Needed: four watertight walls a year, between battery bay and engine room of a boat. Sizes are mm from the centreline and above the keel.

- Hull's outer faces: keel 0/0, chine 1,201/510 and 1,308/510, sheer 1,472/1,282, deck edge 1,255/1,820. Bottom and the flat between the two chine points 8 thick, the rest 5.
- Passing through: keel bar 10 thick, top at 111; stringers 6 thick at 164 and 736, top at 470; bottom ribs 10 x 80 at 450 and 900; two side ribs 6 x 80, at heights 1,066 and 807.
- Upright stiffeners at 164, 590 and 1,100.
- Both sides: air duct of 273 diameter at 750/1,550, with four M6 on 310; cable sleeve of 149.6 at 950/1,150; M24 glands at 400 and 460/1,280, and at 340 and 395/860.
- Port: blower of 153 at 440/1,600, with four M6 on 190.
- Load: one side flooded to 1,200.

Flooding decides the plate. At 500 mm above the keel the head is 0.7 m, or 7 kPa. The widest bay between stiffeners is 505 mm, so 5 mm of 5052-H32 sees 0.5 x 0.007 x (505/5)² = 36 MPa, against about 65 beside a weld.

Laser cutting puts outline, slots and holes in one piece at one setting, which matters with so many things passing through.

Stringers and bulkhead are each slotted for half of their common height, up to 274 and 396 mm above the keel, so that the bulkhead drops in from above. The slots have 0.4 mm of play a side and are welded shut. There are no drain holes.

The ducts get holes of 274 and 154 mm, each with four 6.6 mm screw holes. The glands get 25 mm holes, and the cable sleeves 150 mm.

CAD program (CadQuery, mm):

```python
"""Bulkhead 5."""

import math
import cadquery as cq

DEADRISE = 23
FLARE = 12
TUMBLEHOME = 22
BOTTOM_T = 8
SHELL_T = 5
KEEL_T = 10
FRAME_T = 5
STRINGER_T = 6
CHINE_Z = 510
KEEL_DEPTH = 100
SIDE_ROLL = (7300, -1310, 520)
UPPER_ROLL, UPPER_TAPER = (7200, -1575, 1400), 0.045
AFT_DECK_END = (12180, 0, 1656)
AFT_DECK_FALL = 5
BULKHEADS = (1700, 3700, 5100, 7350, 10300)
WEB = 130
SOLE_Z = 470
DRIVE_Y, BED_SPAN = 450, 572
STRINGER_Y = (DRIVE_Y - BED_SPAN / 2, DRIVE_Y + BED_SPAN / 2)
BOTTOM_RIB = (80, 10)
SIDE_RIB = (80, 6)
RIB_Y = (450, 900)
SIDE_RIBS = ((0, 1750, 3.8), (BULKHEADS[1], 1130, 2.8))  # x and z of the start, and the fall aft; the first starts on the stem
TRUNK_Y, TRUNK_Z, TRUNK_D = 950, 1150, 150  # transits for cables and hoses, on both sides
AIR_Y = 750
AIR_Z = 1550
AIR_D = 274
BLOWER_Y = -440
BLOWER_Z = 1600
BLOWER_D = 154
FUEL_WAY_Y, FUEL_WAY_Z = (400, 460), 1280  # feed and return pass the engine room's bulkhead apart from the cables
STARTER_WAY_Y = (395, 340)
STARTER_WAY_Z = 860
GAP, SLOT = 0.02, 0.4  # root gap of a welded edge; play in a slot


def sin(a):
    return math.sin(math.radians(a))


def cos(a):
    return math.cos(math.radians(a))


def tan(a):
    return math.tan(math.radians(a))


SIDES = (-1, 1)  # port, starboard
x = BULKHEADS[4]


def bottom_z(y, depth):
    """Height at a half breadth, at a depth inside the bottom's outer face."""
    return (depth + y * sin(DEADRISE)) / cos(DEADRISE)


def side_y(z, depth):
    """Half breadth at a height, at a depth inside the side's outer face."""
    return -SIDE_ROLL[1] + ((z - SIDE_ROLL[2]) * sin(FLARE) - depth) / cos(FLARE)


def upper_y(z):
    """Half breadth of the bulkhead's edge against the upper side, which tapers aft."""
    inset = UPPER_TAPER * (x + FRAME_T - UPPER_ROLL[0]) + SHELL_T * math.hypot(1, UPPER_TAPER) + GAP
    return -UPPER_ROLL[1] - (inset + (z - UPPER_ROLL[2]) * sin(TUMBLEHOME)) / cos(TUMBLEHOME)


def lap_z(y):
    """Where the slots of a frame and a stringer meet."""
    return round((bottom_z(y, BOTTOM_T) + SOLE_Z) / 2)


# Outline, butted against the inner faces of the shell and the deck
chine_z = CHINE_Z + BOTTOM_T + GAP
chine_y = (chine_z * cos(DEADRISE) - BOTTOM_T - GAP) / sin(DEADRISE)
sheer_z = (upper_y(0) - side_y(0, SHELL_T + GAP)) / (tan(FLARE) + tan(TUMBLEHOME))
deck_z = AFT_DECK_END[2] + (AFT_DECK_END[0] - x - FRAME_T) * tan(AFT_DECK_FALL) - SHELL_T / cos(AFT_DECK_FALL) - GAP
half = [
    (chine_y, chine_z),
    (side_y(chine_z, SHELL_T + GAP), chine_z),
    (upper_y(sheer_z), sheer_z),
    (upper_y(deck_z), deck_z),
]
part = (
    cq.Workplane("YZ", origin=(x, 0, 0))
    .polyline([(0, bottom_z(0, BOTTOM_T + GAP)), *half, *[(-y, z) for y, z in half[::-1]]])
    .close()
    .extrude(FRAME_T)
)

# Slots over the keel, the stringers and the bottom ribs: y, thickness and top
slots = [(0, KEEL_T, bottom_z(KEEL_T / 2, KEEL_DEPTH))]
for side in SIDES:
    slots += [(side * y, STRINGER_T, lap_z(y)) for y in STRINGER_Y]
    slots += [(side * y, BOTTOM_RIB[1], bottom_z(y + BOTTOM_RIB[1] / 2, BOTTOM_T + BOTTOM_RIB[0])) for y in RIB_Y]
for y, thick, top in slots:
    part = part.pushPoints([(y, (top + SLOT) / 2)]).rect(thick + 2 * SLOT, top + SLOT).cutBlind(FRAME_T)

# Slots for the side ribs, open to the shell
for start, z, fall in SIDE_RIBS:
    top = z - (x - 1 - start) * tan(fall)
    low = z - (x + FRAME_T + 1 - start) * tan(fall) - SIDE_RIB[1] / cos(fall)
    inner = side_y(low, SHELL_T + SIDE_RIB[0])
    part = (
        part.pushPoints([(side * (inner + WEB - SLOT), (low + top) / 2) for side in SIDES])
        .rect(2 * WEB + 2 * SLOT, top - low + 2 * SLOT)
        .cutBlind(FRAME_T)
    )

# Transits and glands
glands = [(side * y, FUEL_WAY_Z) for side in SIDES for y in FUEL_WAY_Y]
glands += [(side * y, STARTER_WAY_Z) for side in SIDES for y in STARTER_WAY_Y]
part = (
    part.pushPoints([(side * TRUNK_Y, TRUNK_Z) for side in SIDES])
    .circle(TRUNK_D / 2)
    .cutBlind(FRAME_T)
    .pushPoints(glands)
    .circle(25 / 2)
    .cutBlind(FRAME_T)
)

# Dampers and blower, each with four duct bolts
for y, z, d in ((-AIR_Y, AIR_Z, AIR_D), (AIR_Y, AIR_Z, AIR_D), (BLOWER_Y, BLOWER_Z, BLOWER_D)):
    bolt_r = (d + 36) / 2
    part = (
        part.pushPoints([(y, z)])
        .circle(d / 2)
        .cutBlind(FRAME_T)
        .pushPoints([(y + bolt_r * cos(a), z + bolt_r * sin(a)) for a in (45, 135, 225, 315)])
        .circle(6.6 / 2)
        .cutBlind(FRAME_T)
    )

result = part
```
